- Supports a rubber mount under the hydraulic pumps of an engine set, so that they don't overhang the engine.
- It spans two upright chassis plates whose inner faces are 200 mm apart.
- At this height the plates have solid metal only over a 65 mm length, between a large opening and a step. The mount's axis is 33 mm from the opening and midway between the plates.
- The mount is 60 mm across, stands on top, and is held by one M10 screw from below.
- The pumps weigh 28 kg; allow five times their weight for shocks.
- Inside a hull, with oil and damp about.
- Three a year.

This is a short beam with a load in the middle, so a flat bar of plate will do. The length is the full 200 mm between the chassis plates, and its ends are welded to them. The width is 60 mm: it seats the whole mount and keeps both welds on the 65 mm of solid metal.

With shocks the load is 28 × 9.81 × 5 = 1.4 kN. The moment at midspan is 1,400 × 200 / 4 = 70 N m. In 10 mm plate, with the 11 mm screw hole taken out, the section modulus is 49 × 10² / 6 = 817 mm³, so the stress is 86 MPa. S355 carries that easily, even counted as free at its ends.

It is laser cut with its hole in one go, and painted with the hull.

CAD program (CadQuery, mm):

```python
"""Pump bearer."""

import cadquery as cq

CHASSIS_Y = 100
BEARER_T = 10
CLEAR = {4: 4.5, 5: 5.5, 6: 6.6, 8: 9, 10: 11, 12: 13.5, 16: 17.5}

result = (
    cq.Workplane("XY")
    .rect(60, 2 * CHASSIS_Y)
    .circle(CLEAR[10] / 2)
    .extrude(BEARER_T)
)
```
